Seven thin wires run up a slot in the upright of a camera stabiliser's arm. A battery slides over that slot each time it is changed, and this part keeps the wires from being caught.

- Slot: 5 mm wide, from 30 to 80.5 mm above the arm's datum, in a flat aluminium face. The face runs from 34.5 to 74 mm; below that the arm slopes away, and above it the arm stands 5.3 mm higher. A shallow seat can be milled round it.
- The battery's metal rail slides up the face from below and stops at 74 mm. Nothing may stand above the face.
- Wires enter at the slot's lower end, from a bay behind the face, and leave at its upper end.
- A connector block, 9 mm across by 7 mm high, stands in the face. Its centre is 5 mm to one side of the slot's middle and 54 mm up.
- It must come off for repair.
- Quantity: 1,000 a year.

The rail rubs past at every battery change, so the cover has to be thin, flat and below the surface. A strip of 0.46 mm 5052 sheet is stiff enough over a 5 mm slot and takes little depth from the wires. Cutting it flat needs no tool.

It is 8 mm wide, which gives 1.5 mm of seat on each side for double-sided tape. The seat is 0.56 mm deep, so tape 0.05 mm thick leaves the strip 0.05 mm below the face. It runs from 36 to 73.8 mm. The lower end stays 1.5 mm inside the edge of the face, and the wires come in behind it. The upper end stops only 0.2 mm short of the battery's stop. If it ended at 72 mm, the rail's end would run over 2 mm of open slot, just where the wires turn outward, and could nip one. As it is, the strip holds them back, and they turn outward in the 6.7 mm of slot above it. The arm's designer is asked to mill the seat up to 73.95 mm, which leaves the strip 0.15 mm of play at that end.

The connector overlaps one edge of the strip. A notch clears it by 0.3 mm and leaves 4.2 mm of strip beside it, so the cover stays in one piece. The outer corners have a 1.7 mm radius to match a milled seat.

CAD program (CadQuery, mm):

```python
"""Channel cover, lying flat: x from the slot's middle, y the height above the arm's datum (the constants named Z), z out of the face."""

import cadquery as cq

BATTERY_STOP_Z = 74
CHANNEL_W = 5
CONTACT, CONTACT_AT = (9, 7, 4.5), (5, 54)
FOIL = 0.46


def contact_plate(play=0):
    return (
        cq.Workplane("XY")
        .box(CONTACT[0] + 2 * play, CONTACT[1] + 2 * play, FOIL, centered=(True, True, False))
        .edges("|Z")
        .fillet(1.7)
    )


CHANNEL_COVER_Z = (36, BATTERY_STOP_Z - 0.2)   # close to the stop, so that the rail's end can't nip a wire

cover = (
    cq.Workplane("XY", origin=(0, CHANNEL_COVER_Z[0], 0))
    .box(CHANNEL_W + 2 * 1.5, CHANNEL_COVER_Z[1] - CHANNEL_COVER_Z[0], FOIL, centered=(True, False, False))
    .edges("|Z")
    .fillet(1.7)
    .cut(contact_plate(0.3).translate((*CONTACT_AT, 0)))
)

result = cover
```
